- Sets the height of a rack pinion on a gearbox's output shaft, and shields the shaft seal below from dirt.
- Datum: a shoulder on the shaft, 49.85 mm across. Above it the shaft measures 45.04 mm.
- The pinion's lower face must lie 22.5 mm above the shoulder. The pinion is shrunk on warm, after the collar.
- The seal's cover ends 0.5 mm below the shoulder; the seal's lip runs on the shaft inside it.
- The tips of the rack teeth pass 45 mm from the shaft axis, above the collar.
- No working thrust, because the rack's teeth are straight. The shaft turns at 297 rpm, in dust and coolant.
- 400 a year.

This is a turned ring of C45, 22.5 mm high, blackened against rust. Its bore is 45.1 mm, so it slides down by hand onto the shoulder.

The outside is 68 mm. That covers the seal's lip with a flat face turning 0.5 mm above the cover, gives the pinion a broad seat, and stays well inside the rack's 45 mm radius.

The warm pinion also shortens as it cools, and may leave a hair's gap above the collar. A loose collar would then creep round and wear the shaft, so an M8 cross thread, 10 mm above the lower face, takes a set screw. The wall is 11.4 mm thick, so a 10 mm screw disappears in it and nothing catches on the outside.

The part in CadQuery (millimetres):

```python
"""Pinion collar."""

import cadquery as cq

EDGE = 0.5
PINION_BORE = 45
PINION_Z = 90
PAD_Z = 54
COVER_T = 13
COLLAR_D, COLLAR_Z, COLLAR_SCREW_Z = 68, PAD_Z + COVER_T + 0.5, 10

collar = (
    cq.Workplane("XY")
    .circle(COLLAR_D / 2)
    .circle((PINION_BORE + 0.1) / 2)
    .extrude(PINION_Z - COLLAR_Z)
    .faces("<Z or >Z")
    .edges()
    .chamfer(EDGE)
)

screw_hole = (
    cq.Workplane("XZ", origin=(0, -COLLAR_D / 2, COLLAR_SCREW_Z))
    .circle(8 / 2)
    .extrude(-COLLAR_D / 2)
)

result = collar.cut(screw_hole)
```
